- Keeps the inner rings of two 6204 bearings apart inside a track roller, so that they can be clamped hard without loading the balls.
- The outer rings seat against shoulders in the roller that are 102 mm apart.
- The axle through the middle is 19.98 mm in diameter.
- The inner rings' faces reach from 20 to 28.6 mm across. Seals and outer rings beyond that must not be touched.
- The roller's bore round it is 32 mm, and turns.
- An M10 bolt clamps the stack with up to 25 kN.
- Shut in between sealed bearings, but damp.
- 1,800 a year.

Only the length matters here: it has to equal the 102 mm between the roller's shoulders, or the clamping force goes through the balls. So the spacer is precision steel tube, faced to length on a lathe, with nothing else machined but 0.4 mm chamfers.

The tube is 27 mm outside and 21 mm inside. Outside, it stays within the inner rings' 28.6 mm and leaves 2.5 mm to the turning roller. Inside, it slides over the axle with about 1 mm to spare on the diameter.

Between their chamfers the end faces have 166 mm², so 25 kN give 151 MPa, against S235's yield of 235. Zinc plating is enough against damp.

The part in build123d (millimetres):

```python
"""Wheel spacer. Between the inner rings."""

from functools import cache
from math import dist
from build123d import *

WHEEL_W = 146
BEARING_DEEP = 8  # from a wheel's face to its bearing
WHEEL_BEARING = (20, 47, 14)  # 6204


def section(outside, bore=(), start=0, edge=0.5):
    """Half section of a round piece about Z. Steps run up from start as (diameter, length) or (from, to, length); square outer corners are chamfered by edge."""
    def line(steps):
        z, points = start, []
        for *d, length in steps:
            points += [(d[0] / 2, z), (d[-1] / 2, z + length)]
            z += length
        return points

    out = line(outside)
    ring = out + (line(bore)[::-1] or [(0, out[-1][1]), (0, start)])
    ring = [Vector(r, 0, z) for k, (r, z) in enumerate(ring) if dist((r, z), ring[k - 1]) > 1e-6]
    points = []
    for a, b, c in zip(ring[-1:] + ring, ring, ring[1:] + ring[:1]):
        u, v = b - a, c - b
        turn = u.normalized().X * v.normalized().Z - u.normalized().Z * v.normalized().X
        if turn > 0.95 and b.X > 0 and edge and min(u.length, v.length) > 2.2 * edge:
            points += [b - u.normalized() * edge, b + v.normalized() * edge]
        elif abs(turn) > 1e-9:
            points.append(b)
    return Face(Wire.make_polygon(points))


@cache
def ring(bore, outside, width, edge=0):
    """A washer, spacer or seal."""
    with BuildPart() as piece:
        revolve(section([(outside, width)], [(bore, width)], edge=edge), axis=Axis.Z)
    return piece.part


result = ring(21, 27, WHEEL_W - 2 * (BEARING_DEEP + WHEEL_BEARING[2]), 0.4)
```
